Three light sensors a year need an upper housing that snaps onto a base without tools. Two of them sit side by side on a robot at 16 mm pitch, their eyes 4.4 mm above the floor. From the middle of the base's underside, the base's top is at z 3.2, and on it stands a lip of 29.0 x 13.0 mm, up to z 6. Its long sides have barbs 5 mm long at x ±7, with tips 7.05 mm from the centre line and downward ledges at z 4.3. A 1 mm circuit board sits on pegs at x -6 and 6.5, with its top at z 5.7, and must be kept on them. Two 3 mm eyes look out along -x at y ±2.6, z 7.7. A lead of two 1.5 mm cores leaves along +x on the base's top. Brick-system elements, with the usual 8 mm pitch and 4.8 mm sockets, should fit on top.

I sinter the shell in PA12, because its long walls must spring over barbs, and three pieces don't pay for a mould. At 31.8 x 15.8 mm it covers four by two studs, so two fit side by side with 0.2 mm between them. Eight studs on the 1.1 mm roof take other elements. They grip only if they come out at 4.8 mm, so the printer's offset is first trimmed on a trial plate.

The walls are 1.25 mm thick. Grooves for the barbs leave 0.8 mm, enough for a thumb to spring the wall off again. Each groove has 0.15 mm of room at the barb's ledge, so the snap closes before the rim seats.

Two posts of 2.8 mm come down from the roof to 0.15 mm above the board, which keeps it on its pegs without pressing on it. They stand 1 mm behind the pegs, so that the board's parts pass them as it slides forward. The eyes' holes are 3.3 mm. At the rear a slot of 3.2 x 1.6 mm lets the lead out.

CAD program (CadQuery, mm):

```python
"""Sensor shell."""

import cadquery as cq

PITCH, PLATE, BRICK, GAP = 8, 3.2, 9.6, 0.2
STUD_D = 4.8
STUD_H = 1.7
LEAD_IN = 0.3
CLUTCH = 0.04  # only enters WALL, which here sets how deep the eyes' holes are cut
WALL, ROOF = 1.5 + CLUTCH, 1.1
PEG_D = 1.8
CATCH_H, CATCH_L, CATCH_RAMP, CATCH_RIM, PLAY = 0.4, 5, 1.1, 1.1, 0.15  # a barb's ledge lies CATCH_RIM behind the rim that passes over it
LEAD_D = 1.5
LEAD_SLOT = 2 * LEAD_D + GAP
SENSOR_L = 4 * PITCH - GAP
SENSOR_W = 2 * PITCH - GAP
SENSOR_WALL = 1.25
SENSOR_CATCH = 7, SENSOR_W / 2 - SENSOR_WALL, PLATE
EYE_Y = 2.6
EYE_Z = 7.7
EYE_D = 3
SENSOR_BOARD, SENSOR_BOARD_Z = (24, 10.3, 1), PLATE + LEAD_D
SENSOR_PEGS = [(-6, 0), (6.5, 0)]
SENSOR_POSTS = [(x + 1, y) for x, y in SENSOR_PEGS]  # behind the pegs, so that the board's parts pass as it slides forward


def catches(x, wall, rim):
    """Grooves for four barbs, inside the long walls that slide over them; each pair is cut straight across the hollow.

    A groove leaves play behind its barb's ledge, so that the barb drops in before the rim seats.
    """
    ledge, tip = rim + CATCH_RIM, wall + CATCH_H
    return (
        cq.Workplane("XY")
        .workplane(offset=ledge - PLAY)
        .pushPoints([(-x, 0), (x, 0)])
        .rect(CATCH_L + 4 * GAP, 2 * (tip + PLAY / 3))
        .extrude(CATCH_RAMP + 2 * PLAY)
    )


def rim_slot(width, high, x, z=0):
    """A notch through an end wall."""
    return cq.Workplane("XY", origin=(x, 0, z)).rect(4, width).extrude(high)


SENSOR_SLOT = LEAD_SLOT, LEAD_D + 0.1, SENSOR_L / 2, PLATE
EYES = [(EYE_Y, EYE_Z), (-EYE_Y, EYE_Z)]

ceiling = PLATE + BRICK - ROOF

hollow = (
    cq.Workplane("XY")
    .workplane(offset=PLATE)
    .rect(SENSOR_L - 2 * SENSOR_WALL, SENSOR_W - 2 * SENSOR_WALL)
    .extrude(BRICK - ROOF)
)
posts = (
    cq.Workplane("XY")
    .workplane(offset=ceiling)
    .pushPoints(SENSOR_POSTS)
    .circle((PEG_D + 1) / 2)
    .extrude(SENSOR_BOARD_Z + SENSOR_BOARD[2] + PLAY - ceiling)
)
eyes = (
    cq.Workplane("YZ")
    .workplane(offset=-SENSOR_L / 2)
    .pushPoints(EYES)
    .circle((EYE_D + 0.3) / 2)
    .extrude(2 * WALL)
)

result = (
    cq.Workplane("XY")
    .workplane(offset=PLATE)
    .rect(SENSOR_L, SENSOR_W)
    .extrude(BRICK)
    .faces(">Z")
    .workplane(origin=(0, 0, 0))
    .rarray(PITCH, PITCH, 4, 2)
    .circle(STUD_D / 2)
    .extrude(STUD_H)
    .faces(">Z")
    .edges()
    .chamfer(LEAD_IN)
    .cut(hollow)
    .cut(catches(*SENSOR_CATCH))
    .union(posts)  # they hold the board on its pegs
    .cut(eyes)
    .cut(rim_slot(*SENSOR_SLOT))
)
```
